This deck carries a mobile robot's lift column and computers. Datum: x forward, y left, from midway between the wheels, in mm.

- Below: six 20 mm posts with M6 threads at x 70, −90, −235, y ±100.
- Column foot on top: M6 screws at (−63, ±80), (−170, ±80), (−244, ±79); 6 mm dowels at (−115, ±80), whose spacing scatters by ±0.11. It brings 40 kg and 100 N m forward.
- A shell lies flat on top, within x −380 to 112, y ±242, with corners of 54 mm radius. Through it come M4 screws at (48, ±171), (2, 0), (−250, ±222), (−364, ±185), (−316, ±185), (18, 180), (−182, 180), and M3 at (106.5, 25), (56.5, −25).
- Leads of up to 20 mm pass at (−266, −112), (−115, −182), (81.5, 0), (−205, 135).

The column's underside must be reachable, with ways for cables beside it. Indoors; 5 a year.

Everything meets this plate in one plane, so a flat laser-cut sheet of 6061-T6 does it: 490 × 482 × 6 mm.

The thickness serves the threads. Under 100 N m the rear pair of column screws, 181 mm behind the front pair, pulls with about 100 / 0.181 / 2 = 280 N each, which an M6 thread 6 mm long carries easily. The screws of column, shell and equipment go into threads in the plate, so no nuts are needed. The post screws pass through it and are countersunk, since the shell lies flat on top.

Two round dowel holes would jam when the spacing is 0.11 mm off. The left hole is reamed; the right one is a milled slot, 6.04 wide and 8.04 long, that points at it. It gives 1 mm each way, yet lets the column turn by only 0.04 / 160, or 0.014°.

A 222 × 124 mm window opens the column's underside. Four smaller ones and three 24 mm holes pass cables.

The part in FreeCAD (millimetres):

```python
"""Deck plate."""

import FreeCAD as App
import Part
from FreeCAD import Vector

M6_CLEAR = 6.6
SUNK_HEAD = 2.24  # head over thread diameter, ISO 10642
SLIP = 0.04  # play on the diameter of a fit that slides or is glued
SHELL_FRONT = 128
SHELL_REAR = -396
SHELL_HALF = 258
SHELL_CORNER = 70
DECK_T, DECK_INSET = 6, 17
POST_X = (70, -90, -235)
POST_Y = 100
DECK_WINDOWS = [(-161, 0, 222, 124), (-150, 135, 150, 50), (-150, -135, 150, 40), (40, 55, 80, 30), (40, -55, 80, 30)]  # x, y, length, width
SHELL_SCREWS = [(48, 171), (48, -171), (2, 0), (-250, 222), (-250, -222)]
LEAD_HOLE = (-266, -112, 20)  # x, y, diameter: the laptop's leads go down here
PLUG_AT = (-115, -182)
SCANNER_X = 81.5
SCANNER_HOLES = 50
HOLDER_T = 2
HOLDER_HALF = 172
HOLDER_FOOT = 22
HOLDER_SCREWS = (-364, -316)
COMPUTER_AT = (-82, 180)
CRADLE_SCREWS = 200
COLUMN_X = -150
FOOT_SCREWS = [(87, 80), (-20, 80), (-94, 79)]
FOOT_DOWEL, FOOT_DOWEL_AT = 6, (35, 80)
DOWEL_FLOAT = 1  # each way: the right dowel stands in a slot of the deck plate, which points at the left one
SIDES = (1, -1)


def drill(d, places):
    """Cylinders for holes through the plate, at places (x, y)."""
    return [Part.makeCylinder(d / 2, DECK_T, Vector(x, y, 0)) for x, y in places]


def sunk(m, clear, places):
    """Cutters for countersunk screws, with their heads at the plate's upper face."""
    mouth = SUNK_HEAD * m
    sink = (mouth - clear) / 2
    cutters = []
    for x, y in places:
        cutters.append(Part.makeCylinder(clear / 2, DECK_T - sink, Vector(x, y, 0)))
        cutters.append(Part.makeCone(clear / 2, mouth / 2, sink, Vector(x, y, DECK_T - sink)))
    return cutters


def oblong(rear, front, half, r, y=0):
    """A block as thick as the plate, with rounded upright edges."""
    block = Part.makeBox(front - rear, 2 * half, DECK_T, Vector(rear, y - half, 0))
    return block.makeFillet(r, [e for e in block.Edges if e.BoundBox.ZLength > DECK_T / 2])


def slot(x0, x1, width):
    """Round at both ends, with their centres at x0 and x1."""
    r = width / 2
    wire = Part.Wire([
        Part.LineSegment(Vector(x0, -r, 0), Vector(x1, -r, 0)).toShape(),
        Part.Arc(Vector(x1, -r, 0), Vector(x1 + r, 0, 0), Vector(x1, r, 0)).toShape(),
        Part.LineSegment(Vector(x1, r, 0), Vector(x0, r, 0)).toShape(),
        Part.Arc(Vector(x0, r, 0), Vector(x0 - r, 0, 0), Vector(x0, -r, 0)).toShape(),
    ])
    return Part.Face(wire).extrude(Vector(0, 0, DECK_T))


POSTS = [(x, side * POST_Y) for x in POST_X for side in SIDES]
SCANNER_SCREWS = [(SCANNER_X + side * SCANNER_HOLES / 2, side * SCANNER_HOLES / 2) for side in SIDES]
HOLDER_BOLTS = [(x, side * (HOLDER_HALF + HOLDER_T + HOLDER_FOOT / 2)) for side in SIDES for x in HOLDER_SCREWS]
CRADLE_HOLES = [(COMPUTER_AT[0] + side * CRADLE_SCREWS / 2, COMPUTER_AT[1]) for side in SIDES]
FOOT_BOLTS = [(COLUMN_X + x, side * y) for x, y in FOOT_SCREWS for side in SIDES]
DECK_DOWELS = [(COLUMN_X + FOOT_DOWEL_AT[0], side * FOOT_DOWEL_AT[1]) for side in SIDES]
DECK_DOWEL_HOLE = drill(FOOT_DOWEL, DECK_DOWELS[:1])
DECK_DOWEL_SLOT = slot(-DOWEL_FLOAT, DOWEL_FLOAT, FOOT_DOWEL + SLIP)
DECK_DOWEL_SLOT.Placement = App.Placement(Vector(*DECK_DOWELS[1], 0), App.Rotation(Vector(0, 0, 1), 90))
DECK_M4, DECK_M3 = SHELL_SCREWS + HOLDER_BOLTS + CRADLE_HOLES, SCANNER_SCREWS
DECK_OUTLINE = oblong(SHELL_REAR + DECK_INSET, SHELL_FRONT - DECK_INSET, SHELL_HALF - DECK_INSET, SHELL_CORNER - DECK_INSET)
DECK_OPENINGS = [oblong(x - a / 2, x + a / 2, b / 2, 10, y=y) for x, y, a, b in DECK_WINDOWS]
DECK_CUTS = drill(LEAD_HOLE[2] + 4, [LEAD_HOLE[:2], PLUG_AT, (SCANNER_X, 0)])
DECK_POST_HOLES = sunk(6, M6_CLEAR, POSTS)
DECK_TAPS = drill(6, FOOT_BOLTS) + drill(4, DECK_M4) + drill(3, DECK_M3)

deck = DECK_OUTLINE.cut(DECK_OPENINGS + [DECK_DOWEL_SLOT])
deck = deck.cut(DECK_CUTS + DECK_POST_HOLES + DECK_DOWEL_HOLE + DECK_TAPS)

result = deck.removeSplitter()
Part.show(result)
```
